- Spreads the load of one leg of a vehicle stand onto a concrete floor.
- Datum: the foot's centre, on its top face.
- The leg is a steel channel, joined to the top for life. Its end is cut level, centred within 0.5 mm of the datum. It is 35.4 mm wide and open toward the stand's middle; its corners lie up to 31 mm from the centre.
- Load: 39.3 kN straight down.
- The floor may be pressed with 15 MPa at most, and may be wet, gritty and salted.
- 9,000 a year are needed.

The floor limit alone would allow a disc 58 mm across, but the leg's corners reach 31 mm from the centre and need a bead round them. At 68 mm there is 3 mm of land at the corners, and the floor sees 39,300/3,632 = 10.8 MPa.

Thickness comes from the sides, where the disc sticks out 16.3 mm beyond the channel. Taken as a strip, that overhang bends at 213 MPa in 6.35 mm plate. In 4.76 mm plate it would reach 380 MPa, above the 355 MPa yield of S355.

A plain disc needs no turning to an angle in the welding jig. It is blanked in one stroke, and S355 welds readily to the leg.

The part in CadQuery (millimetres):

```python
"""Foot, drawn up from the centre of its underside; the brief's datum is at z = FOOT_T."""

import cadquery as cq

FOOT_D = 68
FOOT_T = 6.35

result = cq.Workplane("XY").circle(FOOT_D / 2).extrude(FOOT_T)
```
